- In a desktop teaching robot, this plate carries the battery, a turning sensor head and an infrared receiver above the electronics.
- Datum: plate centre; x left, y rearward, in mm.
- Stands on four M3 pillars at (±43, -40.5) and (±57.5, 18.5).
- Micro servo: case 12.2 x 23, centred at (0, -47.8), with its tabs on top of the plate. M2 tab holes lie 28 apart along y. Three 1.2 mm wires leave the case's front face, below the tab.
- Battery box: M3 screws at (±22, 2); its front face is at y = -19.5.
- Leads from above pass down between servo and box; largest plug 12.3 x 5.
- Receiver board: M2 screws at (±5, 57.6). A 9.9 x 5.8 socket hangs below it, centred at (0, 49.6).
- Loads: battery 120 g, head 16 g, added modules 100 g.
- Room: within 75 of the datum. 4,000 a year, dry indoor use.

Everything here is a hole or window in a lightly loaded plate, so 3 mm acrylic cut by laser does the job without a mould. A 130 mm circle covers the pillars and leaves room for modules on both sides of the receiver.

The servo cut-out is 12.6 x 23.4 mm, 0.2 mm of play on each side. Separate tab holes would leave bridges of only 1.2 mm, so they open into the cut-out. A notch at the front, 4.4 mm wide and 1.6 mm deep, lets the wires pass as the servo goes in: with the play, they have 1.8 mm ahead of the case.

The lead window is 21 x 16 mm. The box covers its rear part, and 10.5 mm stays open in front of it. The receiver's window is 11.5 x 7.5 mm.

As an upper bound I put all 2.3 N at the middle of the 115 mm pillar span. Along the centre line 76 mm of plate remains: 2.3 × 115/4 / (76 × 3²/6) = 0.6 MPa. The price of the close layout is a 2.1 mm rim ahead of the front servo screw.

The part in FreeCAD (millimetres):

```python
"""Upper deck."""

import FreeCAD as App
import Part
from FreeCAD import Vector

SIDES = (1, -1)
M2_HOLE, M3_HOLE = 2.2, 3.2  # clearance holes
DECK_D, DECK_T = 130, 3
PILLARS = [(s * x, y) for x, y in ((43, -40.5), (57.5, 18.5)) for s in SIDES]
HEAD_WINDOW = (0, -22, 21, 16)
RECEIVER_WINDOW = (0, 49.6, 11.5, 7.5)  # under the receiver board, for its socket and plug
PAN_Y, SERVO_OFFSET = -53.3, 5.5
SERVO_L = 23
SERVO_W = 12.2
TAB_PITCH = 28
SERVO_PLAY = 0.2
LEAD_NOTCH = (4.4, 1.8)  # under the front tab: the three 1.2 mm wires pass here as the servo goes in
BOX_Y = 2
BOX_SCREWS = [(s * 22, BOX_Y) for s in SIDES]
IR_Y = 51.3
IR_HOLES = [(s * 5, 6.3) for s in SIDES]
RECEIVER_SCREWS = [(x, IR_Y + y) for x, y in IR_HOLES]


def window(x, y, length, width, radius=1.5):
    box = Part.makeBox(length, width, DECK_T + 2, Vector(x - length / 2, y - width / 2, -1))
    return box.makeFillet(radius, [e for e in box.Edges if e.BoundBox.ZLength > DECK_T])


def slot(x, y, pitch, width):
    r, h = width / 2, pitch / 2
    right_low, right_high = Vector(x + r, y - h, -1), Vector(x + r, y + h, -1)
    left_low, left_high = Vector(x - r, y - h, -1), Vector(x - r, y + h, -1)
    wire = Part.Wire([
        Part.LineSegment(right_low, right_high).toShape(),
        Part.Arc(right_high, Vector(x, y + h + r, -1), left_high).toShape(),
        Part.LineSegment(left_high, left_low).toShape(),
        Part.Arc(left_low, Vector(x, y - h - r, -1), right_low).toShape(),
    ])
    return Part.Face(wire).extrude(Vector(0, 0, DECK_T + 2))


def hole(x, y, diameter):
    return Part.makeCylinder(diameter / 2, DECK_T + 2, Vector(x, y, -1))


servo_y = PAN_Y + SERVO_OFFSET
cutters = [
    window(0, servo_y, SERVO_W + 2 * SERVO_PLAY, SERVO_L + 2 * SERVO_PLAY, 0.5),
    slot(0, servo_y, TAB_PITCH, M2_HOLE),  # the screw holes open into the cut-out
    window(0, servo_y - SERVO_L / 2, LEAD_NOTCH[0], 2 * LEAD_NOTCH[1], 0.8),
    window(*HEAD_WINDOW),
    window(*RECEIVER_WINDOW),
]
cutters += [hole(x, y, M3_HOLE) for x, y in PILLARS + BOX_SCREWS]
cutters += [hole(x, y, M2_HOLE) for x, y in RECEIVER_SCREWS]

deck = Part.makeCylinder(DECK_D / 2, DECK_T)
for cutter in cutters:
    deck = deck.cut(cutter)

result = deck.removeSplitter()
Part.show(result)
```
